- Holds a steering servo inside an underwater vehicle's tail.
- Datum: a flange face across the hull, with two M3 threads 14 mm apart.
- The servo's ears lie in a plane at right angles to the flange, 11.5 mm from the line of those threads. Its four M3 ear holes are 10 mm apart across, at 10.15 and 59.65 mm from the flange. Its case, 40.4 x 20 mm, passes through that plane midway between them.
- The servo pulls a link along the hull, 17 mm above the ears' plane: 125 N in use, 200 N when its horn slips in a knock.
- Fitted to the flange, it must pass a 98 mm bore. The bore's axis lies 17 mm above the ears' plane and 24.5 mm to one side of the servo's middle.
- Dry. 20 a year.

One strip of 5052-H32 sheet, cut by laser and bent once, joins the two planes. The alloy bends at an inner radius of 3 mm without cracking.

Thickness follows from the knock. At the foot's screws 200 N acts on a lever of 28.5 mm: 5,700 N mm over 22.2 mm of width. In 3 mm sheet that is 171 MPa, against a yield of about 195; in use it is 107. In 2 mm it would be 385, and the foot would fold. The margin in a knock is thin, but the slipping horn caps the load.

The web is 29 mm wide, with a window of 41 x 20.6 mm for the case. The strips beside it are only 4.2 mm wide and rely on the screwed-down case to stiffen them. The ears' holes are tapped, so no nuts are needed. The two nearest the foot start 2.65 mm from the bend, and the foot's own two 3.8 mm from it. That is less than twice the sheet's thickness, and bending could pull them oval, so these four are drilled after the bend, and the ears' two tapped then.

The foot's outer corners would stand 51.7 mm from the bore's axis, and the bore's radius is 49. Cutting 5 mm off them brings that to 48.6 mm.

The model, in build123d:

```python
"""Servo bracket.

The origin lies on the axis of the servo's output shaft, in the ears' plane. The flange's face is at x = -45, and the line of its threads at z = -11.5.
"""

from build123d import *

MOTOR_PLATE_X = 1099
HOUSING_X = MOTOR_PLATE_X + 6
HOUSING_L = 59
STERN_X = HOUSING_X + HOUSING_L
STERN_T = 6
SERVO_X = 1215
SERVO_EARS = [(x, y) for x in (-34.85, 14.65) for y in (-5, 5)]
BRACKET_T, BRACKET_HALF, BRACKET_FOOT, BRACKET_END, BRACKET_HOLES = 3, 14.5, 17, 20, [(y, -11.5) for y in (-7, 7)]
BRACKET_CHAMFER, SERVO_MIDDLE, SERVO_WINDOW = 5, -10.1, (41, 20.6)
BRACKET_X = STERN_X + STERN_T - SERVO_X
CLEARANCE = {3: 3.4, 4: 4.5}
HANGING = (Align.CENTER, Align.CENTER, Align.MAX)


def facing(x, way, points=((0, 0),)):
    """Places on a face across the hull that looks aft (way 1) or forward (way -1)."""
    return [Plane((x, y, z), x_dir=(0, 1, 0), z_dir=(way, 0, 0)).location for y, z in points]


def on(place, points, z=0):
    return [place * Pos(x, y, z) for x, y in points]


def outline(*points, plane=Plane.XY):
    """A closed sketch through points; a third number makes the edge up to that point an arc of that radius (clockwise if positive)."""
    with BuildSketch(plane) as sketch:
        with BuildLine():
            for a, b in zip(points, points[1:] + points[:1]):
                RadiusArc(a[:2], b[:2], b[2]) if len(b) > 2 else Line(a[:2], b[:2])
        make_face()
    return sketch.sketch


def drill(places, d, depth):
    with Locations(*places):
        Cylinder(d / 2, depth, align=HANGING, mode=Mode.SUBTRACT)


t = BRACKET_T
with BuildPart() as bracket:
    web = (BRACKET_X + 2 * t, 0, 2 * t), (BRACKET_END, 0), (BRACKET_END, -t), (BRACKET_X + 2 * t, -t)
    foot = (BRACKET_X + t, -2 * t, -t), (BRACKET_X + t, -BRACKET_FOOT), (BRACKET_X, -BRACKET_FOOT), (BRACKET_X, -2 * t)
    extrude(outline(*web, *foot, plane=Plane.XZ), BRACKET_HALF, both=True)
    chamfer(bracket.edges().filter_by(Axis.X).group_by(Axis.Z)[0], BRACKET_CHAMFER)
    with Locations((SERVO_MIDDLE, 0, 0)):
        Box(*SERVO_WINDOW, t, align=HANGING, mode=Mode.SUBTRACT)
    drill(on(Pos(), SERVO_EARS), 3, t)
    drill(facing(BRACKET_X, -1, BRACKET_HOLES), CLEARANCE[3], t)

result = bracket.part
```
